Three slides on a roller gauge must each be held on a 16 mm steel shaft against 100 N along it, without any side load on their ball bushings. The piece wanted here hangs on a shoulder 6.5 mm in diameter and 10 mm long that is fixed to the slide, 9 mm to one side of the shaft's axis and 15 mm above it, and on that same side, level with the axis, it carries an M6 brass thumb screw, 20 mm long under its head and tightened to 0.5 N m. The shaft rests on a support that is 8 mm wide for the first 13 mm below the axis. On one of the slides a swing arm lies in the block's plane, on the side away from the screw: its lower corner, rounded to 5 mm, reaches to 10.5 mm beside the axis and 17.5 mm above it. Yearly need, 90.

To spare the bushings, the block must pinch the shaft between its own jaw and the screw, and be free to find its place. It is therefore 9.8 mm thick on the 10 mm shoulder, in a reamed hole, and swings freely.

It is milled from 6061-T6, with the outline, arch and pivot cut in one set-up. The arch has a 9 mm radius but sits 1 mm off the axis, so the far jaw lies on the shaft while 2 mm stays free on the screw's side and above.

The screw presses with 0.5 / (0.2 x 0.006) = 417 N. Two contacts at a friction of 0.17 hold 142 N. Over the arch 12 mm of metal remains, where bending and pull add up to about 32 MPa. The jaws end 13 mm below the axis, beside the narrow part of the support. The top corner away from the screw is cut off by 11 mm each way, which leaves 2 mm to the swing arm.

The part in CadQuery (millimetres):

```python
"""Lock block."""

import cadquery as cq

SHAFT_D = 16
BLOCK_DOWN = 13
LOCK_M = 6
LOCK_BLOCK_XS, LOCK_BLOCK_TOP, LOCK_BLOCK_CLIP, JAW_R, LOCK_PIVOT = (-17, 20), 22, 11, 9, (9, 15)  # from the shaft's centre, x toward the screw
SHOULDER_D = 6.5
SHOULDER_L = 10
END_PLAY = 0.1
PIVOTED_T = SHOULDER_L - 2 * END_PLAY

JAW_OFF = JAW_R - SHAFT_D / 2  # the far jaw lies on the shaft

far, near = LOCK_BLOCK_XS
part = (
    cq.Workplane("XZ")
    .moveTo(far, -BLOCK_DOWN)
    .lineTo(JAW_OFF - JAW_R, -BLOCK_DOWN)
    .lineTo(JAW_OFF - JAW_R, JAW_OFF)
    .threePointArc((JAW_OFF, JAW_OFF + JAW_R), (JAW_OFF + JAW_R, JAW_OFF))
    .lineTo(JAW_OFF + JAW_R, -BLOCK_DOWN)
    .lineTo(near, -BLOCK_DOWN)
    .lineTo(near, LOCK_BLOCK_TOP)
    .lineTo(far + LOCK_BLOCK_CLIP, LOCK_BLOCK_TOP)
    .lineTo(far, LOCK_BLOCK_TOP - LOCK_BLOCK_CLIP)
    .close()
    .extrude(PIVOTED_T / 2, both=True)
)

pivot_hole = cq.Workplane("XZ").moveTo(*LOCK_PIVOT).circle(SHOULDER_D / 2).extrude(PIVOTED_T, both=True)
screw_hole = cq.Workplane("YZ", origin=(near, 0, 0)).circle(LOCK_M / 2).extrude(-(near - JAW_OFF - JAW_R + 1))

result = part.cut(pivot_hole).cut(screw_hole)
```
